Front edge of the robot's head: it digs into the sludge bank and scrapes the floor, and it will wear out. It fits under the head's 6 mm steel floor.

Datums: the floor's front edge, its underside, and the robot's middle. The floor reaches 243 mm to the right and 294 mm to the left, and runs back 214 mm. The lip should cover the head's full width, up to 297 mm each side. With the head down, the floor's underside is 16 mm above the ground, and some clearance must remain. The closed screen's ribs come to rest on the lip's upper face, from 10 to 43 mm ahead of the floor's edge. At the right end, an M4 screw holds the chain case's cover, 23 mm ahead of the edge and 5 mm below the underside.

It pushes with 2 kN, and the lift can force it up against a ledge with 1.5 kN. 20 a year.

Scraping concrete is an abrasion job, so this is 450 HB wear steel. Welding would soften it and make replacement slow, so it is screwed on.

At 10 mm thick it leaves 6 mm above the ground. It reaches 46 mm ahead of the floor, just past the screen's ribs, and 42 mm under it. Six M6 screws go up into the floor, countersunk from below so nothing drags.

The laser cuts ten notches at 60 mm pitch, which leaves teeth with 30 mm tips that bite into packed sludge better than a straight edge. The notches are only 16 mm deep: if one full tooth takes all 1.5 kN, its 46 mm root sees about 31 MPa, and a 60 mm strip at the floor's edge 69 MPa. The teeth are ground to a 40° bevel on top, with a 2 mm land at the bottom, so the cutting edge runs close to the floor and does not chip at once. The M4 thread for the case's cover is tapped into the right end.

CAD program (build123d, mm):

```python
"""Lip.

x runs to the robot's left from its middle, y to its tail, and z up from the lip's underside.
The floor's front edge lies at y = -1082, and the floor's underside at z = 10.
"""

import math
from build123d import *

PITCH = {3: 0.5, 4: 0.7, 5: 0.8, 6: 1, 8: 1.25, 10: 1.5, 12: 1.75, 16: 2}
CORE = {3: 2.5, 4: 3.3, 5: 4.2, 6: 5, 8: 6.8, 10: 8.5, 12: 10.2, 16: 14}
CLEAR = {3: 3.4, 4: 4.5, 5: 5.5, 6: 6.6, 8: 9, 10: 11, 12: 13.5}
SINK = 2.24  # head of an ISO 10642 screw, in diameters
HEAD_HALF = 300
CASE_PLATE_T = 3
CASE_TOE = (-1105, -197)
TOE_TAP = 9
LIP_Y, LIP_T, LIP_HALF = (-1128, -1040), 10, HEAD_HALF - CASE_PLATE_T
LIP_PITCH, LIP_NOTCH, LIP_BEVEL, LIP_LAND = 60, (30, 14, 16), 40, 2  # notch: mouth, root, depth
LIP_SCREWS = [(x, -1060) for x in range(-225, 276, 100)]
UP, DOWN = (Align.CENTER, Align.CENTER, Align.MIN), (Align.CENTER, Align.CENTER, Align.MAX)


def bores(points, d):
    """Holes along z through the part that is being built."""
    with Locations(*points):
        Hole(d / 2)


def blind_taps(places, d, depth):
    """Tapped holes below the places; the core hole runs three pitches deeper."""
    with Locations(*places):
        Cylinder(d / 2, depth, align=DOWN, mode=Mode.SUBTRACT)
        Cylinder(CORE[d] / 2, depth + 3 * PITCH[d], align=DOWN, mode=Mode.SUBTRACT)


def facing(point, way):
    """The place at point whose z axis points that way."""
    return Plane(origin=point, z_dir=way).location


def lip_outline():
    (front, back), (mouth, root, depth) = LIP_Y, LIP_NOTCH
    with BuildSketch() as outline:
        with Locations((0, (front + back) / 2)):
            Rectangle(2 * LIP_HALF, back - front)
        with Locations(*[((k + 0.5) * LIP_PITCH, front) for k in range(-5, 5)]):
            Polygon((-mouth / 2, 0), (mouth / 2, 0), (root / 2, depth), (-root / 2, depth), align=None, mode=Mode.SUBTRACT)
        fillet([v for v in outline.vertices() if abs(v.Y - front - depth) < 0.01], 4)
    return outline.sketch


front, run = LIP_Y[0], (LIP_T - LIP_LAND) / math.tan(math.radians(LIP_BEVEL))
with BuildPart() as p:
    extrude(lip_outline(), LIP_T)
    with BuildSketch(Plane.YZ):  # the teeth's bevel
        Polygon((front, LIP_LAND), (front + run, LIP_T), (front, LIP_T), align=None)
    extrude(amount=LIP_HALF, both=True, mode=Mode.SUBTRACT)
    bores(LIP_SCREWS, CLEAR[6])
    with Locations(*LIP_SCREWS):
        Cone(SINK * 6 / 2, CLEAR[6] / 2, (SINK * 6 - CLEAR[6]) / 2, align=UP, mode=Mode.SUBTRACT)
    blind_taps([facing((-LIP_HALF, CASE_TOE[0], LIP_T / 2), (-1, 0, 0))], 4, TOE_TAP)

result = p.part
```
